- Takes 3 W from a computer module and gives it to the air inside a closed plastic head, in rooms up to 35 °C.
- Datum: centre of the main board, 120 x 76 mm, x along its length.
- Module: 40.5 x 40.5 mm, centred, 2.8 mm high. On it lies a soft thermal pad, 20 x 20 x 3 mm, 3 W/m K, to be squeezed by about a quarter.
- Four M3 screws at (±54, ±32) pass through 5 mm spacers that stand on the board.
- Cable sockets 6 mm high stand within 8 mm of both short edges, between y -18 and 16; plugs enter from the sides.
- The battery's steel strap crosses 7.4 mm above the board, over x -50 to -34 and y below -18. The head of one of its screws, 5.5 mm across, hangs from it at (-42, -22.5), down to 5 mm above the board.
- 20,000 a year.

Three watts need area more than thickness. A flat blank of 5052 aluminium, 118 x 74 x 2 mm, stays inside the board's outline and needs only stamping, a tumble to take off the burrs, and black anodising.

On the 5 mm spacers it leaves 5 - 2.8 = 2.2 mm over the module, which squeezes the 3 mm pad by 27%. The pad then costs 3 x 0.0022/(3 x 0.0004) = 5.5 K.

The sockets are taller than the spacers, and the strap's screw head hangs level with the plate, so both short sides are notched, 23 mm deep and 53 mm wide. The screw head sets that size: it clears the notch by 3.2 mm in x and 1.2 mm in y. With both sides alike, the plate fits either way round. It passes 0.4 mm under the strap. That leaves a middle 72 mm wide and four arms to the screws, about 63 cm² in all. Bare aluminium hardly radiates, and one face has the board 5 mm away, so the two faces average about 6 W/m² K. The rise over the air in the head is then 3/(0.0126 x 6) = 40 K. Module and display, 5 W together, warm that air by about 5/(0.13 x 4) = 10 K over the room, through 0.13 m² of shell at about 4 W/m² K. With the pad's 5.5 K, that puts the module at about 90 °C in a room of 35 °C. Such modules commonly slow down at 80 to 85 °C, so a bare plate is not enough: it must be anodised black. That adds about 3 W/m² K on average, and brings the rise down to 3/(0.0126 x 9) = 26 K and the module to about 77 °C, to be confirmed by test in the closed head. The 3.4 mm holes clear the M3 screws.

The part in FreeCAD (millimetres):

```python
"""Heat spreader. Origin: over the board's centre, on the face toward the module, 5 above the board."""

import FreeCAD as App
import Part
from FreeCAD import Vector

MAIN_SCREWS = [(x, y) for x in (-54, 54) for y in (-32, 32)]
SPREADER = (118, 74, 2)
SPREADER_NOTCH = (23, 53)

length, width, thickness = SPREADER
depth, opening = SPREADER_NOTCH

spreader = Part.makeBox(length, width, thickness, Vector(-length / 2, -width / 2, 0))
notches = [
    Part.makeBox(2 * depth, opening, thickness, Vector(x - depth, -opening / 2, 0))
    for x in (-length / 2, length / 2)
]
spreader = spreader.cut(notches).removeSplitter()

upright = [e for e in spreader.Edges if e.BoundBox.ZLength > thickness / 2]
spreader = spreader.makeFillet(2, upright)

holes = [Part.makeCylinder(1.7, thickness + 2, Vector(x, y, -1)) for x, y in MAIN_SCREWS]
spreader = spreader.cut(holes)

result = spreader
Part.show(result)
```
